In a diaphragm pump this part joins the crank's ball bearing to the diaphragm, whose own stiffness guides its upper end. The bearing is 47 mm outside and 12 mm wide; from its centre, the diaphragm's M6 stud seats on a 12 mm ring 46.5 mm up and reaches 9.5 mm down from there, a counterweight turns 9 mm away on the outer side, and screw heads lie 13 mm away on the motor side. The bearing's centre runs on a 3 mm radius at 1,450 rpm, the stud pulls with up to 243 N, everything may warm by 40 K or more above assembly temperature, and 6,000 are needed a year.

The pull is modest, so a die casting in A380 does, with the bearing bore, stud face and thread machined afterwards.

The bore is 46.98 mm, a 0.02 mm press on the bearing. Aluminium grows more than steel: 47 mm × 11 × 10⁻⁶ × 40 K = 0.02 mm, so a warm eye has lost its grip. A 2 mm lip with a 42 mm opening stops the bearing on one side, and a groove of 49.5 mm takes a circlip on the other. The eye ends 8 mm from the centre on the counterweight's side and 11.7 mm on the other, inside both limits.

A tapering 5 mm web joins the eye to a 12 mm boss, 11 mm long. A window under the boss lets the tap run through. The two legs beside it are about 4 mm wide, which gives 243 / (2 × 4 × 5) = 6 MPa.

The part in build123d (millimetres):

```python
"""Connecting rod."""

from build123d import *

DECK = 56  # from the shaft's axis up to the joint that clamps the diaphragm's rim
ROD_L = DECK
HUB_T = 7
STUD_D = 6
SUPPORT_T = 2
SHIM_T = 0.5
STOCK = 0.5  # left on cast faces that are machined
BEARING_W = 12
CLIP_D = 49.5
CLIP_GROOVE_W = 1.85
EYE_BACK = 11.7
EYE_D, EYE_BORE, LIP_D, LIP_T, BOSS_D, BOSS_L, ROD_WEB = 56, 46.98, 42, 2, 12, 11, 5
ROD_TOP = ROD_L - HUB_T - SUPPORT_T - SHIM_T
UP, DOWN = (Align.CENTER, Align.CENTER, Align.MIN), (Align.CENTER, Align.CENTER, Align.MAX)


def turned(points):
    """A solid of revolution about Z from (radius, z) corners."""
    with BuildPart() as body:
        with BuildSketch(Plane.XZ):
            Polygon(*points, align=None)
        revolve()
    return body.part


def rod_slide():
    """What the die's slide keeps free: all above the boss, and the lead of its hole."""
    with BuildPart() as slide:
        with Locations(Plane((0, ROD_TOP + STOCK, 0), z_dir=(0, 1, 0))):
            Box(20, 20, 40, align=UP)
            Cone(1.7, 2.2, 12, align=DOWN)
    return slide.part


def rod_casting():
    """The eye's axis is Z, the stud's Y."""
    half, out, bore, foot = BEARING_W / 2, EYE_D / 2, EYE_BORE / 2 - STOCK, ROD_TOP - BOSS_L
    with BuildPart() as rod:
        with BuildSketch():
            Polygon((-21, 16), (21, 16), (BOSS_D / 2 - 1, ROD_TOP - 1), (1 - BOSS_D / 2, ROD_TOP - 1), align=None)
        extrude(amount=ROD_WEB / 2, both=True, taper=3)
        with Locations(Plane((0, foot - 2, 0), z_dir=(0, 1, 0))):
            Cylinder(BOSS_D / 2, BOSS_L + 4, align=UP)
        add(turned([(0, -EYE_BACK), (out - 0.3, -EYE_BACK), (out, 0), (out - 0.3, half + LIP_T), (0, half + LIP_T)]))
        with BuildSketch():  # a window under the boss
            with Locations((0, foot)):
                RectangleRounded(BOSS_D + 2, foot - out - 1.5, 1.5, align=(Align.CENTER, Align.MAX))
        extrude(amount=BOSS_D / 2 + 0.5, both=True, taper=-3, mode=Mode.SUBTRACT)
        add(turned([(0, -EYE_BACK), (bore + 0.3, -EYE_BACK), (bore - 0.2, half - STOCK), (LIP_D / 2 + 0.1, half - STOCK),
                    (LIP_D / 2, half + LIP_T), (0, half + LIP_T)]), mode=Mode.SUBTRACT)
        add(rod_slide(), mode=Mode.SUBTRACT)
    return rod.part


with BuildPart() as rod:
    add(rod_casting())
    with Locations((0, 0, BEARING_W / 2)):
        Cylinder(EYE_BORE / 2, BEARING_W / 2 + EYE_BACK, align=DOWN, mode=Mode.SUBTRACT)
    with Locations((0, 0, -BEARING_W / 2)):
        Cylinder(CLIP_D / 2, CLIP_GROOVE_W, align=DOWN, mode=Mode.SUBTRACT)
    with Locations(Plane((0, ROD_TOP, 0), z_dir=(0, 1, 0))):
        Box(20, 20, 2, align=UP, mode=Mode.SUBTRACT)
        Hole(STUD_D / 2, BOSS_L + 1)

result = rod.part
```
